This part joins a drone's payload release to the airframe and carries a 147 N load along +Y, hung at X 35 from a ring up to 6 mm thick on a sliding 3.95 mm pin (axis Y 14.3, Z 7, tip moving from X 22.3 open to X 52 locked). From the centre of the servo case, on the face where its tabs bear, the case is 40.5 × 20.2 mm and passes through toward +Z, with M3 screws on 48.6 × 10 mm; the airframe plate lies at Y −15, with two M3 screws in line at Z 10.3, 20 to 45 mm apart. A link eye 4.6 mm wide follows the pin in to X 23.6 at worst, its underside at Z 8.2, and must touch nothing; outdoor use, 1,500 a year.

The load, the servo and the airframe meet in one piece, so I mill it from 7075-T6 and anodise it clear. One pass bores the 15.35 mm guide and the 3.7 mm jaw to 4 mm, which keeps them in line across the 8.5 mm slot.

The web is 3 mm thick, enough for the M3 threads. The worst place is the rail between window and foot: with the airframe screws 20 mm apart, 147 N at 22 mm on about 14 mm³ is 230 MPa, under half of yield. Only the guide and hook are 11 mm thick.

The window is 41.4 × 20.9 mm. The 2 mm foot has two 22 × 3.4 mm slots for the varying screw spacing.

A pocket 5.2 mm wide, reaching X 23.9, admits the link's eye. Its floor at Z 8 leaves lips in the bore that overlap the pin by 0.24 mm a side, so the open pin cannot lift out.

The part in FreeCAD (millimetres):

```python
"""Bracket."""

import math

import FreeCAD as App
import Part
from FreeCAD import Vector

WEB_T, HOOK_T, FOOT_W, FOOT_T = 3, 11, 14.7, 2
BASE_Y, RAIL_Y, BLOCK_Y, JAW_Y, HOOK_Y = -15, 12.5, 18.3, 17.9, -1.5
TAIL_X, BLOCK_X, FOOT_X, NOSE_X = -27.8, 15.4, 37.5, 43
SLOT_X, SLOT_Y, SLOT_W = 35, 6, 8.5
JAW_TIP_X, JAW_BELLY, JAW_R, WAIST, NOSE_Y = 41.6, (44.7, 10.5), 15, (39.3, -2.4), -7
HOOK_BACK_X = 26.8
OPENING = [(28.7, -12.6, 3), (40.3, -12.6, 3), (40.3, -7.8, 3), (36.4, 0.2, 2.7), (28.7, -6.6, 3)]
WINDOW_L, WINDOW_W, WINDOW_R = 41.4, 20.9, 1.7  # takes a standard servo, 40.5 x 20.2
MOUNT_L, MOUNT_W, MOUNT_D = 48.6, 10, 3  # standard servo pattern, M3
FOOT_SLOT_L, FOOT_SLOT_W, FOOT_SLOT_Z = 22, 3.4, 10.3  # for M3 screws into the airframe
FOOT_SLOT_XS = (22.3, -12.5)
PIN_Y, PIN_Z, PIN_BORE = 14.3, 7, 4
POCKET_X, POCKET_W, POCKET_FLOOR = 21.3, 5.2, 1
EDGE = 0.3


def rounded(corners):
    """A closed outline through (x, y, corner radius)."""
    points = [Vector(x, y, 0) for x, y, r in corners]
    count = len(points)
    arcs = []  # start, middle and end of each corner
    for i, p in enumerate(points):
        r = corners[i][2]
        back = (points[i - 1] - p).normalize()
        ahead = (points[(i + 1) % count] - p).normalize()
        half = back.getAngle(ahead) / 2
        reach = r / math.tan(half)
        inward = (back + ahead).normalize()
        arcs.append((p + back * reach, p + inward * (r / math.sin(half) - r), p + ahead * reach))
    edges = []
    for i, (start, middle, end) in enumerate(arcs):
        if corners[i][2] > 0:
            edges.append(Part.Arc(start, middle, end).toShape())
        edges.append(Part.LineSegment(end, arcs[(i + 1) % count][0]).toShape())
    return Part.Face(Part.Wire(edges))


def slot(centers, width):
    """A slot along x, centred on the origin."""
    c, r = centers / 2, width / 2
    return Part.Face(Part.Wire([
        Part.LineSegment(Vector(-c, -r, 0), Vector(c, -r, 0)).toShape(),
        Part.Arc(Vector(c, -r, 0), Vector(c + r, 0, 0), Vector(c, r, 0)).toShape(),
        Part.LineSegment(Vector(c, r, 0), Vector(-c, r, 0)).toShape(),
        Part.Arc(Vector(-c, r, 0), Vector(-c - r, 0, 0), Vector(-c, -r, 0)).toShape(),
    ]))


def bracket_outline():
    near, far = SLOT_X - SLOT_W / 2, SLOT_X + SLOT_W / 2
    plate = rounded([(TAIL_X, BASE_Y, 0.5), (NOSE_X, BASE_Y, NOSE_X - FOOT_X), (NOSE_X, NOSE_Y, 4), (*WAIST, 3.5), (*JAW_BELLY, JAW_R),
                     (JAW_TIP_X, JAW_Y, 1.2), (far, JAW_Y, 0.8), (far, SLOT_Y, 0), (near, SLOT_Y, 0), (near, BLOCK_Y, 0.5),
                     (BLOCK_X, BLOCK_Y, 1.3), (BLOCK_X, RAIL_Y, 2.5), (TAIL_X, RAIL_Y, 8.5)])
    # the slot ends in a half circle instead of a straight floor
    floor = Vector(SLOT_X, SLOT_Y, 0)
    slot_end = Part.Arc(Vector(far, SLOT_Y, 0), Vector(SLOT_X, SLOT_Y - SLOT_W / 2, 0), Vector(near, SLOT_Y, 0)).toShape()
    edges = [slot_end if (e.CenterOfMass - floor).Length < 0.01 else e for e in plate.OuterWire.OrderedEdges]
    return Part.Face(Part.Wire(edges))


def hook_zone():
    """Where the bracket keeps the full thickness of guide block and hook."""
    under, beyond = WINDOW_W / 2, NOSE_X + 10
    return rounded([(BLOCK_X, under, 0), (HOOK_BACK_X, under, 3.5), (HOOK_BACK_X, HOOK_Y, 7.8), (beyond, HOOK_Y, 0), (beyond, beyond, 0), (BLOCK_X, beyond, 0)])


def window_outline():
    x, y = WINDOW_L / 2, WINDOW_W / 2
    return rounded([(-x, -y, WINDOW_R), (x, -y, WINDOW_R), (x, y, WINDOW_R), (-x, y, WINDOW_R)])


def prism(face, bottom, top):
    return face.translated(Vector(0, 0, bottom)).extrude(Vector(0, 0, top - bottom))


outline = bracket_outline()

# web with its openings, chamfered all round the underside
web = prism(outline, 0, WEB_T)
web = web.cut(prism(rounded(OPENING), 0, WEB_T))
web = web.cut(prism(window_outline(), 0, WEB_T))
web = web.makeChamfer(EDGE, [e for e in web.Edges if e.CenterOfMass.z < 0.01])

# guide block and hook, chamfered all round the top
hook = prism(outline, WEB_T, HOOK_T).common(prism(hook_zone(), WEB_T, HOOK_T)).removeSplitter()
hook = hook.makeChamfer(EDGE, [e for e in hook.Edges if e.CenterOfMass.z > HOOK_T - 0.01])

# foot
foot_box = Part.makeBox(FOOT_X - TAIL_X, FOOT_T, FOOT_W - WEB_T, Vector(TAIL_X, BASE_Y, WEB_T))
foot = prism(outline, WEB_T, FOOT_W).common(foot_box)

bracket = web.fuse([hook, foot]).removeSplitter()

# servo mounting holes
for x in (-MOUNT_L / 2, MOUNT_L / 2):
    for y in (-MOUNT_W / 2, MOUNT_W / 2):
        bracket = bracket.cut(Part.makeCylinder(MOUNT_D / 2, WEB_T, Vector(x, y, 0)))

# pin bore and the pocket above it
bracket = bracket.cut(Part.makeCylinder(PIN_BORE / 2, JAW_BELLY[0] - BLOCK_X, Vector(BLOCK_X, PIN_Y, PIN_Z), Vector(1, 0, 0)))
pocket = slot(2 * (POCKET_X - BLOCK_X), POCKET_W).translated(Vector(BLOCK_X, PIN_Y, PIN_Z + POCKET_FLOOR))
bracket = bracket.cut(pocket.extrude(Vector(0, 0, HOOK_T)))

# screw slots through the foot
foot_slot = slot(FOOT_SLOT_L - FOOT_SLOT_W, FOOT_SLOT_W).rotated(Vector(0, 0, 0), Vector(1, 0, 0), 90)
for x in FOOT_SLOT_XS:
    bracket = bracket.cut(foot_slot.translated(Vector(x, BASE_Y, FOOT_SLOT_Z)).extrude(Vector(0, FOOT_T, 0)))

result = bracket
Part.show(result)
```
